A two-bladed folding propeller for a survey drone needs a blade for rotors that turn to the left, seen from above.

- Datum: the blade's pivot, 20 mm from the rotor's axis.
- The pivot is a 4 mm steel shoulder, held at both ends. A brass bush, 7 mm outside and 6 mm long, runs on it.
- Between its two washers the blade has 6 mm of height. The hub there is 16 mm wide, and the blade must fold about 90 degrees to either side.
- The propeller may be up to 550 mm across.
- Two blades together: 19 N of thrust for less than 0.6 N m in hover, and 50 N for at most 1.4 N m, at no more than 4,600 rpm.
- Blades must be alike enough to pair by weight.
- Outdoor use; 1,800 a year.

A twisted blade that must repeat in shape and weight suits moulding, and 1,800 a year supports the tool. The material is nylon with 30% glass, gated at the root so that the fibres lie along the pull.

The tip is 246.5 mm from the pivot, for a 533 mm propeller. Pitch is 178 mm, which sets the blade at about 8 degrees three quarters of the way out. I estimate 19 N at 2,800 rpm for 0.52 N m, and 52 N at 4,600 rpm for 1.4 N m. Both are to be tested.

At full speed the blade pulls an estimated 880 N on its pivot. On the bush that is 880 / (7 x 6) = 21 MPa. The root is a flat eye, 20 mm across and 6 mm thick, so it lies square between the washers and turns freely.

Outward, the section twists into an arched airfoil. It is widest, about 54 mm, 85 mm from the pivot, and thins from 5.7 mm at the root to 1.2 mm at the tip.

The model, in build123d:

```python
"""Left blade."""

import math
from functools import cache
from build123d import *

PROP_D = 533
PROP_PITCH = 178
BLADE_PIVOT = 20
BLADE_ROOT_D = 20
BLADE_T = 6
BLADE_BUSH_D = 7
BLADE_ROWS = [(2, 8, -8, 5.7, 0), (8, 8, -8, 5.7, 0), (15, 8, -8.5, 5.5, 0), (32, 11, -16, 4.8, 0.4), (55, 16, -29, 4, 1.3), (85, 18, -34, 3.4, 1.9), (120, 17.5, -32, 2.9, 2),
              (155, 16, -28, 2.5, 1.9), (190, 13.5, -24, 2.1, 1.7), (222, 9, -19, 1.7, 1.2),
              (PROP_D / 2 - BLADE_PIVOT, 0, -11, 1.2, 0.3)]  # from the pivot, leading edge, trailing edge, thickness, arch of the underside


def discs(points, d, plane=Plane.XY):
    with BuildSketch(plane) as sketch:
        with Locations(*points):
            Circle(d / 2)
    return sketch.sketch


def level(z):
    return Plane.XY.offset(z)


def blade_section(x, lead_y, trail_y, thick, arch):
    """An arched airfoil at the propeller's pitch; it lies level, with blunt edges, where the hub holds it."""
    rise = 0 if x < 20 else min(PROP_PITCH / (2 * math.pi * (x + BLADE_PIVOT)), x / 150)
    lead, trail, blunt = (lead_y, lead_y * rise - thick / 2), (trail_y, trail_y * rise - thick / 2), 3.6 * math.exp(-x / 25)
    nose, tail = (lead[0] - 0.1, lead[1] + 0.7 + 0.1 * thick + blunt), (trail[0] + 0.1, trail[1] + 0.85 + blunt)
    y, z = (a + 0.38 * (b - a) for a, b in zip(lead, trail))
    bow = lambda a, b, high: (a, (2 * y - (a[0] + b[0]) / 2, 2 * (z + high) - (a[1] + b[1]) / 2), b)
    with BuildSketch(Plane.YZ.offset(x)) as section:
        with BuildLine():
            Line(tail, trail)
            Bezier(*bow(trail, lead, arch))
            Line(lead, nose)
            Bezier(*bow(nose, tail, arch + thick))
        make_face()
    return section.sketch


@cache
def make_left_blade():
    """For a rotor that turns to the left, seen from above. At full speed it pulls 880 N: 21 MPa on its bush, 36 at the edge of the eye."""
    with BuildPart() as blade:
        loft([blade_section(*row) for row in BLADE_ROWS])
        extrude(discs([(0, 0)], BLADE_ROOT_D, level(-BLADE_T / 2)), BLADE_T, taper=1)
        Hole(BLADE_BUSH_D / 2)
    return blade.part


result = make_left_blade()
```
